Behind the wearer's heel, this piece joins the shoe's straps to a link that guides a wearable seat's leg. Datum: the link's pin; x forward toward the shoe, z up.

- The link ends in a fork 14.6 mm wide, whose floor is 7.5 mm from the pin's centre. The pin is 4.8 mm. The piece swings through about 126° on it.
- An elastic heel strap, 12 × 1 mm, runs sideways through the piece at x 24.5, z −19. The strap's width leans 24° from upright, top forward. It must not be able to work out, yet owners must be able to thread a new one.
- A 3 mm elastic shoe cord also starts here, crosswise, below the pin.
- Allow 100 N of pull for a snagged foot; no body weight.
- Knocks against stones and steps, in the cold and wet.
- 40,000 a year.

Knocks matter more here than stiffness, so I take unfilled PA6, injection moulded. The piece is a flat bracket 14 mm wide, which leaves 0.3 mm a side in the fork. Everything in it runs crosswise, so a mould of two halves makes the pin hole, the slot and the cord hole without slides.

The eye round the 5 mm hole is about 6 mm in radius and clears the fork's floor as it swings. From there the bracket drops and reaches forward to the strap.

The slot is 14 × 2 mm and closed all round: the strap can't slip out sideways, but its free end threads through. The bar in front of it is 2.8 mm thick and held at both ends. A pull of 100 N gives 100 × 14 / 8 = 175 N mm on 18 mm³, about 10 MPa. A 4 mm hole takes the cord.

Recesses from both sides leave a 2.6 mm web, so there are no thick lumps to sink.

CAD program (CadQuery, mm):

```python
"""Heel fitting."""

import math
import cadquery as cq

DRAFT = 0.6
RIVET_HOLE = 5
FITTING_HALF, FITTING_WEB = 7, 2.6
FITTING_OUTLINE = [(-6, 6, 5.5), (-6, -12, 12), (-3, -24, 4), (12, -23, 6), (18, -27.5, 3), (24, -30, 2), (32, -11, 2),
                   (25.5, -8, 2), (21, -12.5, 3), (7.5, -12.5, 3), (6, 6, 5.5)]
FITTING_RECESSES = [[(-3.4, -5.2, 1), (-3, -15, 1), (4.8, -15, 1), (3.8, -5.2, 1)],
                    [(6.5, -15, 1), (5.5, -20.8, 1), (13, -20.4, 4), (18, -24, 0.8), (21.6, -15, 1)]]
CORD_HOLE_X, CORD_HOLE_Z, CORD_HOLE_D = 1.2, -19.5, 4
HEEL_SLOT_X, HEEL_SLOT_Z, HEEL_SLOT_GAP, HEEL_STRAP_SLOPE = 24.5, -19, 2, 24
HEEL_STRAP_WIDTH = 12
SLOT_SPARE = 2


def tan(degrees):
    return math.tan(math.radians(degrees))


def outline(corners):
    """A polygon; the third number rounds that corner."""
    points = [corner[:2] for corner in corners]
    sketch = cq.Sketch().polygon(points + points[:1])
    for x, y, radius in corners:
        sketch = sketch.reset().vertices(cq.selectors.NearestToPointSelector((x, y, 0))).fillet(radius)
    return sketch.reset()


def cross_hole(x, z, diameter, land, half):
    """A hole across a piece, cored from both sides: parallel over its land, then drafted to a chamfered mouth."""
    r, mouth = diameter / 2, diameter / 2 + (half - land) * tan(DRAFT)
    return (
        cq.Workplane("XY", origin=(x, 0, z))
        .polyline([(0, 0), (r, 0), (r, land), (mouth, half - 0.4), (mouth + 0.4, half), (0, half)])
        .close()
        .revolve(360, (0, 0, 0), (0, 1, 0))
        .mirror("XZ", union=True)
    )


fitting = cq.Workplane("XZ").placeSketch(outline(FITTING_OUTLINE)).extrude(FITTING_HALF, both=True, taper=DRAFT)

slot = (
    cq.Workplane("XZ", origin=(HEEL_SLOT_X, 0, HEEL_SLOT_Z))
    .transformed(rotate=(0, 0, -HEEL_STRAP_SLOPE))
    .placeSketch(cq.Sketch().rect(HEEL_SLOT_GAP, HEEL_STRAP_WIDTH + SLOT_SPARE).vertices().fillet(0.8).reset())
    .extrude(FITTING_HALF, both=True, taper=-DRAFT)
)
fitting = fitting.cut(slot)

for corners in FITTING_RECESSES:
    recess = (
        cq.Workplane("XZ")
        .workplane(offset=FITTING_WEB / 2)
        .placeSketch(outline(corners))
        .extrude(FITTING_HALF, taper=-DRAFT)
    )
    fitting = fitting.cut(recess).cut(recess.mirror("XZ"))

fitting = fitting.cut(cross_hole(0, 0, RIVET_HOLE, 4, FITTING_HALF))
fitting = fitting.cut(cross_hole(CORD_HOLE_X, CORD_HOLE_Z, CORD_HOLE_D, 1, FITTING_HALF))

result = fitting
```
